A dark panel decorates the top of a toy robot's orange head, right across the joint of its front and rear shells. The datum is the joint's middle, at the floor of the shallow bed that the panel lies in.

- Bed outline, with 0.1 mm of play included: 22.4 mm wide at the joint, narrowing to about 9.8 mm at 9.5 mm ahead and 17 mm at 4.4 mm behind, where the edge curves in, to 3 mm behind the joint in the middle.
- The head's skin lies 2.25 mm above the datum in the middle, and 1.3 mm at the bed's sides.
- At each side a slot crosses the joint, 9.8 to 11.2 mm from the middle and 3.2 mm long. Outside it, the shells' underside is 1.15 mm below the bed's floor, as far as 13.2 mm out.
- The panel goes into one shell before the other closes. Afterwards it must not come off: reckon with 20 N from a fingernail at one side.
- It may stand up to 1 mm proud, so that fingers find no grip.
- 200,000 a year.

The shells close over the slots, so the panel can hold itself with no screw or glue. I give it a leg at each side, 1.2 mm thick and 3 mm long, with a tab that turns outward under the shells. Once the second shell is on, the tabs can't leave.

A fingernail at one side loads one tab. Its bearing centre is 1.4 mm from the leg's middle, so 20 N bends the leg's 3 x 1.2 mm section with 28 N·mm. With the pull itself that is about 45 MPa, and ABS yields near 40, so in ABS the leg would be about a tenth too weak for this pull. The slot leaves no room for a thicker one. I therefore mould the panel in polycarbonate, which yields near 60 MPa, a third more than the leg needs. It shrinks about as much as ABS, so the panel's sizes and play stay. This pull is still to be tested.

The top is a shallow dome, 62 mm in radius across and 110 mm along. It stands 0.3 mm over the skin in the middle and somewhat more at the rear corners, so small differences between mouldings don't show as a sunken edge.

The mould parts at the tabs, and its core rises between the legs, so the outward tabs need no slide.

The part in build123d (millimetres):

```python
"""The panel on top of the head, in polycarbonate for its legs' sake. z is up and -y is ahead; the brief's datum lies at (0, -2, 89.25)."""

from build123d import *

RIB = 1.2
PLAY = 0.1  # a side, between mouldings that sit in each other
SEAM = -2
TAB_WIDE = 3
CROWN_EDGE = [(4.8, -11.4), (11.1, SEAM - TAB_WIDE / 2), (11.1, SEAM + TAB_WIDE / 2), (8.5, 2.3)]
CROWN_NOTCH, CROWN_TOP, CROWN_RX, CROWN_RY = 0.9, 91.8, 62, 110
CROWN_BACK, CROWN_PAD, CROWN_TAB = 89.4, 88.1, 12.6


def up(z):
    return Plane.XY.offset(z)


def forward(y):
    return Plane.XZ.offset(-y)


def bar(u0, u1, v0, v1, pair=False, mode=Mode.ADD):
    """A rectangle by its edges in the open sketch; pair: on both sides of the middle."""
    with Locations(*[(s * (u0 + u1) / 2, (v0 + v1) / 2) for s in ((1, -1) if pair else (1,))]):
        Rectangle(abs(u1 - u0), abs(v1 - v0), mode=mode)


def discs(spots, d, mode=Mode.ADD):
    with Locations(*spots):
        Circle(d / 2, mode=mode)


def crown_outline(grow=0):
    with BuildSketch() as sketch:
        with BuildLine():
            edge = Polyline(*[(-x, y) for x, y in reversed(CROWN_EDGE)], *CROWN_EDGE)
            ThreePointArc(edge @ 1, (0, CROWN_NOTCH), edge @ 0)
        make_face()
        if grow:
            offset(amount=grow, kind=Kind.INTERSECTION)
    return sketch.sketch


wide = CROWN_EDGE[1][0]
with BuildPart() as dome:
    with BuildSketch(up(CROWN_TOP - CROWN_RY)):
        discs([(0, SEAM + CROWN_RY - CROWN_RX)], 2 * CROWN_RX)
        bar(-15, 15, SEAM + CROWN_RY - 10, SEAM + CROWN_RY + 1, mode=Mode.INTERSECT)
    revolve(axis=Axis((0, SEAM, CROWN_TOP - CROWN_RY), (1, 0, 0)))
with BuildPart() as crown:
    with BuildSketch(up(CROWN_BACK)):
        add(crown_outline())
    extrude(amount=4)
    add(dome.part, mode=Mode.INTERSECT)
    with BuildSketch(forward(SEAM + TAB_WIDE / 2)):  # legs and tabs that the seam traps
        bar(wide - RIB, wide, CROWN_PAD - PLAY - RIB, CROWN_BACK, pair=True)
        bar(wide, CROWN_TAB, CROWN_PAD - PLAY - RIB, CROWN_PAD - PLAY, pair=True)
    extrude(amount=TAB_WIDE)

result = crown.part
```
